Please close the free end of a robot's stand. This wall also carries the three buttons that lift the arm's brakes in an emergency, so they must be easy to tell apart and press.

Heights are from the floor, widths from the stand's middle. The cabinet is 254 wide over its side sheets, whose edges this wall should cover. The welded base's top is at 138 and the deck's underside at 696. Under the deck a light strip runs past each edge of this wall, from 660 up to 696, with its inner face at 127 from the middle. Corner posts have M5 threads at ±105, at heights of 175 and 630.

The buttons are of the 22 mm kind with guard collars 30 across, at -50, 0 and 50, at a height of 580. Each takes a push of a hand, about 100 N. Mains gear lies behind, so the wall must be bonded to the frame. Indoors; 80 a year.

Nothing here needs a bend: the posts stand right behind the sheet, and the deck and base close it above and below. So it is a flat piece of DC01, laser cut, brushed at the edges and powder coated.

It is 254 wide, to cover the side sheets' edges, and runs from 139 to 695.5. The gaps of 1 and 0.5 are there so that it can be taken off without lifting the deck. From a height of 659 up, both edges are cut back by 0.5. At the full 254 the sheet would have no play between the two light strips, and a coat of some 0.07 on each edge would make it about 0.14 too wide there, so it would jam. At 253 it keeps about 0.43 on each side once coated.

I chose 2 mm. The buttons sit 50 below the upper pair of screws, between posts only 210 apart, so a 100 N push is carried close to its supports.

Four 5.5 holes match the posts; a serrated washer under one screw bites through the paint and bonds the sheet. Three 22.3 holes take the buttons. Their collars stand 20 apart, enough for a gloved finger to press just one. But the three look the same, and a push on the wrong one can drop the arm. So the sheet is screen printed in black on its white coat: BASE, SHOULDER and ELBOW above them, from left to right as seen from outside, in letters 5 high at a height of 605, and below them, in the same letters at 540, WARNING: ARM CAN FALL.

The model, in OpenSCAD:

```openscad
// Far end, drawn lying flat: x runs from the stand's middle, y is the height from the floor, and the outer face lies on z = 0.

$fn = 96;

CLEAR_5 = 5.5;
SKIN = 2;
DECK_T = 4;
STRIP_H = 36;  // light strips under the deck
STRIP_PLAY = 0.5;  // how far each edge stands back from them
BUTTON_HOLE = 22.3;  // IEC 60947-5-1
TUBE = 40;
STAND_W = 254;
STAND_Z = 700;
PLINTH_Z = 138;
STAND_POST_Y = STAND_W / 2 - SKIN - TUBE / 2;
STAND_SCREWS_Z = [175, 630];
RELEASE_BUTTONS = [for (x = [-50, 0, 50]) [x, 580]];  // on the far end, for base, shoulder and elbow; the names are printed above them, a warning below

low = PLINTH_Z + 1;

module end_profile() {
    difference() {
        translate([-STAND_W / 2, low])
            square([STAND_W, STAND_Z - DECK_T - 0.5 - low]);

        // room beside the light strips
        for (a = [-1, 1])
            translate([a * STAND_W / 2 - STRIP_PLAY, STAND_Z - DECK_T - STRIP_H - 1])
                square([2 * STRIP_PLAY, STRIP_H + 1]);

        for (a = [-1, 1], z = STAND_SCREWS_Z)
            translate([a * STAND_POST_Y, z])
                circle(d = CLEAR_5);

        for (p = RELEASE_BUTTONS)
            translate(p)
                circle(d = BUTTON_HOLE);
    }
}

translate([0, 0, -SKIN])
    linear_extrude(height = SKIN)
        end_profile();
```
